- Tail of a quadcopter: carries and cushions the video transmitter, a capacitor and three antennas.
- Datum: craft centre on the ground; x aft, z up.
- Transmitter: 33.5 square, centre x = 49.8, underside z = 17.5, M2 threads on a 20 square.
- Floor plate below: top z = 6, ends at x = 44. The front M2 screws come through it.
- Metal frame: rear face x = 70.6, M3 at y = ±9.4, z = 33.5.
- Capacitor: 10 × 20, along x from 27.5, axis z = 12.2.
- Long antenna: 3 mm stalk, foot x = 70.6, z = 22.5, leaning 29° aft; below the foot a ferrule, 3.9 × 2.5, catches under the socket. Short one: 14 mm cap with flutes, foot x = 70.5, z = 15.9, leaning 100°. Leads 0.8.
- Dipole: 2.6 × 30, across at x = 50.5, z = 4.8, its middle at y = 4.
- Two 4 mm battery leads, y = ±5.6, rise at 45° through x = 25, z = 29.5; a tug must stop here.
- 20 g landings: 6 N, sometimes tail first. 1,500 yearly.

One soft moulding can cushion the electronics and grip them without brackets, so the tray is TPU.

The transmitter drops into a pocket with 0.2 mm play a side and stands on four posts. The rear M2 screws bear inside the tray at z = 11, since the floor plate doesn't reach them. Two ears, 2.2 mm thick, bolt to the metal frame.

The rest is held by squeeze:
- Two saddles grip the capacitor 0.3 mm tight.
- The stalk's socket is 2.7 mm over a length of 14.5 mm. A 1.2 mm slit lets the lead in sideways.
- The short antenna sits in a cradle 0.6 mm tight, with keys in its flutes.
- Two clips hold the dipole underneath.

The tray's front stays open, and a cable tie holds the battery leads to the carbon top plate, whose underside is at z = 35.5. A tongue on a bar across the front doesn't stop a tug: with 2 × 2.5 mm of TPU (about 50 MPa), 10 N bends the bar about 3 mm and, pulling nearly 6 mm off its axis, twists it further, while the leads have about 0.3 mm of slack before their solder joints pull. The plate's designer is asked for two slots at x = 54, y = ±6.4, 3 mm along x and 1.5 mm across, with rounded edges. Until the plate has them, nothing holds the leads and a tug still reaches their solder joints. The tie runs under both leads and up through the slots, with its head on top; it is threaded while the plate is held just above the leads, and drawn tight once the plate is screwed down. Lead and tie, 4 + 1 mm, just fill the 5 mm between transmitter and plate. Drawn to 30 N, the tie presses the leads to the plate with 60 N; at a friction of 0.3 on both faces that holds 36 N, so a tug up to that stops short of the solder joints. The head stands 3.4 mm above the plate, so the battery on top must end ahead of x = 51. A floor vent passes the dipole's lead and air. Two skids reach down to z = 0.3 and guard the tray on humps; on flat ground the craft's rear feet, at z = 0 and out to x = 93.6, land first even when the tail is low. Slots from below keep the thick places even for moulding.

The part in build123d (millimetres):

```python
"""Tail tray."""

from math import cos, radians, sin, tan
from build123d import *

SIDES = (-1, 1)  # left, right
BOTTOM_Z = 3.5
BOTTOM_T = 2.5
ARM_Z = BOTTOM_Z + BOTTOM_T
M2 = 2
M2_CLEAR = 2.2
M3_CLEAR = 3.2
SHUT_ANGLE = 4  # hidden edges lean by this where a mould's halves shut on each other
SHUT = tan(radians(SHUT_ANGLE))
BRACE_END = 70.6
TAIL_BOLT = (9.4, 33.45)  # y, z
TRAY_RIM_Z, TRAY_RIM_Y, TRAY_SHOULDER_Z, TRAY_FLOOR = 28, 18.8, 22, 1.5
TRAY_ROWS = [(33.4, ARM_Z, 13, 14, 19), (39, ARM_Z, 13.5, 16, 23), (47, ARM_Z, 14, 16, 22.6), (55, 9.6, 15.4, 18, 20.4), (67, 11, 15.4, 19, 19.3), (72.8, 13, 10, 19, 12.6)]
TRAY_WALL, POCKET_PLAY = 2, 0.2
TRAY_CORES = [(43.8, 19.9, 11.5, 1.5, 23), (69.2, 6.8, 1.6, 6, 25.5)]  # x, y, length, width, top: slots from below that keep the walls even
FLOOR_VENT = (5, 9)  # over the dipole: its lead comes in, and air passes under the transmitter
SADDLES_X, SADDLE_T, SADDLE_HALF, SADDLE_LIP, SADDLE_GRIP = (35, 45), 1.6, 6.6, 2, 0.3  # they grip the capacitor's can
TRAY_FRONT = 32
TRAY_MOUTH = [TRAY_ROWS[0][:2], (TRAY_FRONT, 26)]  # the walls' front ends lean forward from the floor; the battery leads pass over, tied to the top plate
DIPOLE_X = 50.5
DIPOLE_Y = 4
DIPOLE_Z = 4.8
DIPOLE_D = 2.6
CLIP_Y, CLIP_W, CLIP_WALL, CLIP_GRIP, CLIP_MOUTH = 7, 3, 1.2, 0.2, 1.6
SKID, SKID_Y = [(54, 12), (64.5, 0.3, 1.5), (77, 0.3, 2), (75.2, 8, 6), (70, 16), (66, 12)], (11.4, 15.6)
EAR_T, EAR_R = 2.2, 3.4
TRAY_CORNER, TRAY_CORNER_H = [(62.5, 17.2), (62.5, TRAY_RIM_Y), (67, TRAY_RIM_Y), (70, 15.4), (67, 15.4), (67, 17.2)], 3  # the rim rises round the transmitter's rear corners
VTX_X, VTX_Z, VTX_SIZE, VTX_H, VTX_PITCH, VTX_BOSS_D = 49.8, 17.5, 33.5, 13, 20, 5.6  # 20 x 20 transmitter pattern
VTX_SEATS = (BOTTOM_Z, 11)  # where the front and the rear screws bear
MAST_FOOT = (70.6, 22.5)
MAST_LEAN = 29
MAST_GRIP = 14.5
STUB_FOOT, STUB_LEAN, STUB_L = (70.5, 15.9), 100, 2.5
ANTENNA_D, ANTENNA_TIP_D, ANTENNA_L, ANTENNA_SKIRT = 14, 12.6, 17.5, 4
FLUTE_R = 1.1
FLUTE_AT = 6.8
FLUTE_FROM = 5
CRADLE_R, CRADLE_L, CRADLE_MOUTH, CRADLE_GRIP = 8.7, 17.5, 9, 0.6
KEY_PLAY, KEY_L = 0.2, 3  # keys in the cradle catch the closed ends of the cap's flutes
MAST_BOSS_R, MAST_BORE = 3.6, 2.7
MAST_SLIT = 1.2
CAP_D = 10
CAP_L = 20
CAP_X = 27.5
CAP_Z = 12.2
COAX_SLOT = (74.4, 4.4)  # x of its rear end, width
DRAFT = 1


def outline(points, plane=Plane.XY):
    """A polygon on a plane; a third number rounds that corner."""
    area = sum(a[0] * b[1] - a[1] * b[0] for a, b in zip(points, [*points[1:], points[0]]))
    with BuildSketch(plane) as sketch:
        Polygon(*[p[:2] for p in (points if area > 0 else points[::-1])], align=None)
        for x, y, *radius in points:
            if radius and radius[0]:
                fillet(sketch.vertices().sort_by_distance((x, y, 0))[0], radius[0])
    return sketch.sketch


def level(z):
    return Plane.XY.offset(z)


def side_plane(y):
    """Sketches are x, z; the normal is -y."""
    return Plane.XZ.offset(-y)


def end_plane(x):
    """Sketches are y, z; the normal is +x."""
    return Plane.YZ.offset(x)


def pairs(points):
    return [(x, side * y) for x, y in points for side in SIDES]


def leaning(foot, lean):
    """The plane at an antenna's foot; its normal leans aft from upright."""
    return Plane((foot[0], 0, foot[1]), x_dir=(0, 1, 0), z_dir=(sin(radians(lean)), 0, cos(radians(lean))))


VTX_HOLES = pairs([(VTX_X + way * VTX_PITCH / 2, VTX_PITCH / 2) for way in (-1, 1)])
ON_FLOOR = (Align.CENTER, Align.CENTER, Align.MIN)


def coax_room():
    """The slot, open below, in which the antennas' leads reach the transmitter; its roof is square to the mast, and a drafted notch takes it through the well's floor."""
    x0, (x1, width) = VTX_X + POCKET, COAX_SLOT
    roof = [(x, MAST_FOOT[1] + (MAST_FOOT[0] - x) * tan(radians(MAST_LEAN))) for x in (x1, x0)]
    top = roof[1][1]
    with BuildPart() as room:
        extrude(outline([(x0 - top * SHUT, 0), (x0, 0), (x0, top)], side_plane(0)), width, both=True)
        extrude(outline([(-width / 2 - top * SHUT, 0), (width / 2 + top * SHUT, 0), (width / 2, top), (-width / 2, top)], end_plane(x0)), width, both=True, mode=Mode.INTERSECT)
        extrude(outline([(x0, 0), (x1, 0), *roof], side_plane(0)), width / 2, both=True)
    return room.part


POCKET = VTX_SIZE / 2 + POCKET_PLAY
MAST, STUB = leaning(MAST_FOOT, MAST_LEAN), leaning(STUB_FOOT, STUB_LEAN)


def tray_loft(sections):
    """sections: x, and the right half's corners from the floor up."""
    with BuildPart() as body:
        loft([outline([*half, *[(-y, z) for y, z in half[::-1]]], end_plane(x)) for x, half in sections], ruled=True)
    return body.part


def tray_well(grow=0):
    """The hollow of the tray, open ahead and above: the transmitter's pocket, and under it a floor that follows the outside."""
    half, sections = POCKET + grow, []
    for x, floor_z, floor_y, wide_z, wide_y in TRAY_ROWS[:-1]:
        foot_y, foot_z = floor_y - TRAY_WALL / 3 + grow, floor_z + TRAY_FLOOR - grow
        rise = min((half - foot_y) * (wide_z - floor_z) / (wide_y - floor_y), VTX_Z - foot_z)
        sections.append((min(x, VTX_X + half), [(foot_y, foot_z), (half, foot_z + rise), (half + 0.2, TRAY_RIM_Z + 5)]))
    return tray_loft([(TRAY_FRONT, sections[0][1]), *sections])


def tray_cores():
    with BuildPart() as cores:
        for x, y, length, width, top in TRAY_CORES:
            with BuildSketch(level(top)):
                with Locations(*pairs([(x, y)])):
                    RectangleRounded(length, width, 0.7)
            extrude(amount=-top, taper=-DRAFT)
    return cores.part


def mast_room():
    """The mast's socket and the slit behind it, which runs down into the cradle's mouth."""
    foot, top = MAST.origin, MAST.offset(MAST_GRIP + 1).origin
    with BuildPart() as room:
        with Locations(MAST):
            Cylinder(MAST_BORE / 2, MAST_GRIP + 1, align=ON_FLOOR)
        slit = [(foot.X, foot.Z), (foot.X + 2, STUB_FOOT[1] + 3), (top.X + 2 * MAST_BOSS_R, STUB_FOOT[1] + 3), (top.X + 2 * MAST_BOSS_R, top.Z), (top.X, top.Z)]
        extrude(outline(slit, side_plane(0)), MAST_SLIT / 2, both=True)
    return room.part


def turned(profile):
    return outline(profile, Plane.XZ)


seat = STUB.offset(STUB_L)
with BuildPart(mode=Mode.PRIVATE) as room:
    add(tray_well())
    with BuildSketch(level(VTX_Z)):  # posts that carry the transmitter, each ribbed to the wall
        with Locations(*VTX_HOLES):
            Circle(VTX_BOSS_D / 2)
        with Locations(*[(x, y * 1.5) for x, y in VTX_HOLES]):
            Rectangle(TRAY_WALL * 0.8, VTX_PITCH / 2)
    extrude(amount=-VTX_Z, taper=-DRAFT / 2, mode=Mode.SUBTRACT)
    with Locations(*[(x, 0, 0) for x in SADDLES_X]):
        Box(SADDLE_T, 2 * SADDLE_HALF, CAP_Z + SADDLE_LIP, align=ON_FLOOR, mode=Mode.SUBTRACT)
    with Locations(end_plane(CAP_X)), Locations((0, CAP_Z)):
        Cylinder((CAP_D - SADDLE_GRIP) / 2, CAP_L, align=ON_FLOOR)
with BuildPart() as tray:
    rows = [(TRAY_FRONT, *TRAY_ROWS[0][1:]), *TRAY_ROWS]
    add(tray_loft([(x, [(floor_y, floor_z), (wide_y, wide_z), (wide_y, TRAY_SHOULDER_Z), (min(TRAY_RIM_Y, wide_y - 0.2), TRAY_RIM_Z)]) for x, floor_z, floor_y, wide_z, wide_y in rows]))
    extrude(outline([*TRAY_MOUTH, (TRAY_FRONT, ARM_Z)], side_plane(0)), 2 * TRAY_RIM_Y, both=True, mode=Mode.SUBTRACT)
    for side in SIDES:
        extrude(outline(SKID, side_plane(side * SKID_Y[0])), SKID_Y[1] - SKID_Y[0], dir=(0, side, 0))
        extrude(outline([(x, side * y) for x, y in TRAY_CORNER], level(TRAY_RIM_Z)), TRAY_CORNER_H)
        y, z = TAIL_BOLT
        ear = [(y - EAR_R, TRAY_RIM_Z), (y + EAR_R - 0.4, TRAY_RIM_Z), (y + EAR_R - 0.4, z + EAR_R, 2.8), (y - EAR_R, z + EAR_R, 2.8)]
        extrude(outline([(side * p[0], *p[1:]) for p in ear], end_plane(BRACE_END)), EAR_T)
        with BuildSketch(side_plane(DIPOLE_Y + side * CLIP_Y)):  # clips for the dipole
            with Locations((DIPOLE_X, DIPOLE_Z - DIPOLE_D / 2)):
                Rectangle(DIPOLE_D + 2 * CLIP_WALL, 2 * DIPOLE_D + 0.4, align=(Align.CENTER, Align.MIN))
            with Locations((DIPOLE_X, DIPOLE_Z)):
                Circle((DIPOLE_D - CLIP_GRIP) / 2, mode=Mode.SUBTRACT)
                Rectangle(CLIP_MOUTH, DIPOLE_D, align=(Align.CENTER, Align.MAX), mode=Mode.SUBTRACT)
        extrude(amount=CLIP_W / 2, both=True)
    with BuildSketch(MAST):
        RegularPolygon(MAST_BOSS_R + 1, 6, rotation=30)
    extrude(amount=MAST_GRIP)
    with BuildSketch(STUB):
        Circle(CRADLE_R)
    extrude(amount=CRADLE_L)
    with BuildPart(mode=Mode.PRIVATE) as bore:  # the second antenna snaps in here: the bore is tight, and narrows with its cap
        grip, start = CRADLE_GRIP / 2, FLUTE_FROM + KEY_PLAY
        revolve(turned([(0, 0), (ANTENNA_D / 2 - grip, 0), (ANTENNA_D / 2 - grip, ANTENNA_SKIRT), (ANTENNA_TIP_D / 2 - grip, ANTENNA_L), (0, ANTENNA_L)]), Axis.Z)
        with Locations(level(start)), PolarLocations(FLUTE_AT, 2):
            Cone(FLUTE_R - KEY_PLAY, KEY_PLAY, KEY_L, align=ON_FLOOR, mode=Mode.SUBTRACT)
    add(seat.location * bore.part, mode=Mode.SUBTRACT)
    with BuildSketch(seat):
        Rectangle(CRADLE_MOUTH, CRADLE_R + 0.5, align=(Align.CENTER, Align.MIN))
    extrude(amount=CRADLE_L, mode=Mode.SUBTRACT)
    add(room.part, mode=Mode.SUBTRACT)
    add(tray_cores(), mode=Mode.SUBTRACT)
    with BuildSketch():
        with Locations((DIPOLE_X, DIPOLE_Y)):
            RectangleRounded(*FLOOR_VENT, 1.5)
    extrude(amount=VTX_Z, mode=Mode.SUBTRACT)
    with Locations(*VTX_HOLES):
        Hole(M2_CLEAR / 2)
    with Locations(*VTX_HOLES[2:]):
        Cylinder(M2 + 0.2, VTX_SEATS[1], align=ON_FLOOR, mode=Mode.SUBTRACT)
    with Locations(end_plane(BRACE_END + EAR_T)), Locations(*[(side * TAIL_BOLT[0], TAIL_BOLT[1]) for side in SIDES]):
        Hole(M3_CLEAR / 2, EAR_T)
    add(coax_room(), mode=Mode.SUBTRACT)
    add(mast_room(), mode=Mode.SUBTRACT)

result = tray.part
```
